The sheet lid of a gripper has a flange down each long side, and nothing behind it to screw to. Give it a support on each side.

Heights count from the underside of the base plate, whose top is at 8 mm. Distances across count from the gripper's middle. The flange's inner face stands at 138 mm, with screw holes for M3 × 8 countersunk screws at x ±45, height 42. The lid's underside is at 50. The base plate has holes for M3 screws from below at x ±25, 133 mm out. A circuit board's edge comes to within 125 mm of the middle.

When the gripper docks under the hoist, its lid is pushed down. If the hoist overruns, one side may see 400 N. Annual quantity: 600.

Two posts would do for the lid's screws, but each would need fixing against turning. Joined by a foot they make one U-shaped rib, held by two screws and square by itself.

I mill it from 6061-T6, 10 mm thick. It stands against the flange and stays 3 mm off the board. The foot is 8 mm high and 102 mm long. The posts are 12 mm wide and end at height 47, so the lid never rests on them before its flange is screwed up.

At 400 N each post carries 200 N on 12 × 10 mm, at the flange's face and so 5 mm off its middle: 1.7 MPa, and 5 MPa from bending. The M3 screws work harder: 200 N on 5 mm² is 40 MPa in shear, still modest.

The lid's threads go right through the posts. Inner corners have 8 mm radii for the cutter.

The part in FreeCAD (millimetres):

```python
"""Lid rib."""

import FreeCAD as App
import Part
from FreeCAD import Vector

X, Y, Z = Vector(1, 0, 0), Vector(0, 1, 0), Vector(0, 0, 1)
SHEET = 2
GRIPPER_HALF = (143, 140)
GRIPPER_H = 52
BASE_T = 8


def pm(v):
    return -v, v


def mirrored(corners):
    """A symmetric outline from its half."""
    return [*corners, *[(-x, z) for x, z in corners[::-1]]]


def tapped(size, length, points, way):
    """Through threads at the major diameter, from points along the way of the shanks."""
    return [Part.makeCylinder(size / 2, length + 8, p, way) for p in points]


LID_SCREWS = [Vector(x, GRIPPER_HALF[1], GRIPPER_H - 10) for x in pm(45)]
RIB_SCREWS = [Vector(x, GRIPPER_HALF[1] - SHEET - 5, BASE_T - 4.5) for x in pm(25)]


def make_lid_rib():
    face, top = GRIPPER_HALF[1] - SHEET, GRIPPER_H - 2.5 * SHEET
    corners = mirrored([(51, BASE_T), (51, top), (39, top), (39, BASE_T + 8)])
    points = [Vector(x, face - 10, z) for x, z in corners]
    rib = Part.Face(Part.makePolygon(points + points[:1])).extrude(Y * 10)

    def edges_at(shape, places):
        """The edges along y through the given (x, z)."""
        return [e for e in shape.Edges
                if any(e.CenterOfMass.distanceToPoint(Vector(x, face - 5, z)) < 0.01 for x, z in places)]

    rib = rib.makeFillet(2, edges_at(rib, [(x, top) for x in (-51, -39, 39, 51)]))
    rib = rib.makeFillet(8, edges_at(rib, [(x, BASE_T + 8) for x in pm(39)]))

    for hole in tapped(3, 8, LID_SCREWS, -Y) + tapped(3, 10, RIB_SCREWS, Z):
        rib = rib.cut(hole)
    return rib


result = make_lid_rib()
Part.show(result)
```
